The hub carries the sprocket of a model excavator's track and turns on a fixed tube. Datum: the sprocket's centre plane and axis, outboard positive.
- Sprocket: 4.76 mm thick, bore 32 mm, ten M2 threads on a circle of 42 mm. Its screws come from outboard.
- Two bearings 15 x 24 x 5 on the tube, from -2.4 to 2.6 and from 9.4 to 14.4 mm.
- The tube's flange ends at -3.3 mm. Outboard of the bearings a circlip needs 22 mm of diameter.
- Coupling disc: 17 mm across flats, 29.4 mm over its round ends, 3 mm thick, its inboard face at 17.6 mm. It drives the hub with 3 N m and must slide crosswise.
- A cap of 30.8 mm bore goes over the hub, with a ledge at 21 mm. The same ten screws hold it.
- Chain pull: 521 N at the centre plane. 600 a year.

Sprocket, bearings and coupling must share one axis, so I turn the hub from free-cutting bar and let each find its own seat on it.

A spigot of 31.95 mm centres the sprocket, and a 2 mm flange behind it takes the ten screws. They pass through 2.4 mm holes into the sprocket's threads. The first bearing sits inside the spigot, almost exactly in the chain's plane, so it takes the 521 N with hardly any tilting. The second only steadies the hub.

The outer rings are pressed into seats of 23.99 mm, against a 22 mm land between them. Outboard of the bearings the bore opens to 24.4 mm, so the second bearing goes in freely and circlip pliers find room. The 30 mm drum keeps 3 mm of wall round that bearing.

Across the end runs a milled slot, 17.08 mm wide and 3.2 mm deep, for the coupling disc. The drum ends at 20.8 mm, 0.2 mm short of the cap's ledge, so the cap seats on the flange.

The model, in build123d:

```python
"""Hub."""

from functools import cache
from math import cos, radians, sin
from build123d import *

CLEAR = {2: 2.4, 2.5: 2.9, 3: 3.4, 4: 4.5}  # clearance holes, ISO 273
LEAD_IN = 0.3  # chamfer of bores, spigots and shaft ends
BEARING_PRESS = 0.01
SPROCKET_T = 4.76
HUB_FLANGE_D, HUB_PCD, HUB_SCREWS, HUB_THREAD = 48, 42, 10, 2
HUB_D, HUB_END, HUB_FLANGE_OUT, HUB_SPIGOT_D, HUB_MOUTH_D, HUB_LAND_D = 30, 20.8, 4.4, 32, 24.4, 22
DRIVE_BEARING, DRIVE_BEARING_TS = (15, 24, 5), (-2.4, 9.4)  # 6802, sealed; the first lies in the sprocket's plane
SLEEVE_AT = DRIVE_BEARING_TS[0] + DRIVE_BEARING[2]
SHIM_AT = DRIVE_BEARING_TS[1] + DRIVE_BEARING[2]
SLIDER_W = 17
SLIDER_T = 17.6
SLIDER_PLAY = 0.04
BOTTOM = (Align.CENTER, Align.CENTER, Align.MIN)


def polar(radius, angle):
    return radius * cos(radians(angle)), radius * sin(radians(angle))


def ring_of(diameter, count, start=0):
    return [polar(diameter / 2, start + 360 * k / count) for k in range(count)]


def outline(*corners):
    """A polygon; a corner (x, y, radius) is rounded."""
    with BuildSketch() as sketch:
        with BuildLine():
            Polyline([c[:2] for c in corners], close=True)
        make_face()
        for x, y, radius in (c for c in corners if len(c) == 3):
            fillet(sketch.vertices().sort_by_distance((x, y, 0))[0], radius)
    face = sketch.face()
    return face if face.normal_at().Z > 0 else -face


def turned(*corners):
    """The half section (radius, z) of a turned piece."""
    return Plane.XZ * outline(*corners)


HUB_HOLES = ring_of(HUB_PCD, HUB_SCREWS)


def hub_section():
    """The bearings' outer rings are pressed in against the land."""
    face, drum, flange, spigot, seat = SPROCKET_T / 2, HUB_D / 2, HUB_FLANGE_D / 2, (HUB_SPIGOT_D - 0.05) / 2, (DRIVE_BEARING[1] - BEARING_PRESS) / 2
    (back, outer), land, mouth = DRIVE_BEARING_TS, HUB_LAND_D / 2, HUB_MOUTH_D / 2
    return [(drum - LEAD_IN, HUB_END), (drum, HUB_END - LEAD_IN), (drum, HUB_FLANGE_OUT), (flange, HUB_FLANGE_OUT), (flange, face), (spigot, face), (spigot, back + LEAD_IN), (spigot - LEAD_IN, back),
            (seat + LEAD_IN, back), (seat, back + LEAD_IN), (seat, SLEEVE_AT), (land, SLEEVE_AT),
            (land, outer), (seat, outer), (seat, SHIM_AT), (mouth, SHIM_AT + 0.5), (mouth, HUB_END)]


@cache
def make_hub():
    """The coupling's slider lies in the slot across its end"""
    with BuildPart() as part:
        revolve(turned(*hub_section()))
        with Locations(*HUB_HOLES):
            Hole(CLEAR[HUB_THREAD] / 2)
        with Locations((0, 0, SLIDER_T)):
            Box(HUB_D, SLIDER_W + 2 * SLIDER_PLAY, HUB_END - SLIDER_T, align=BOTTOM, mode=Mode.SUBTRACT)
    return part.part


result = make_hub()
```
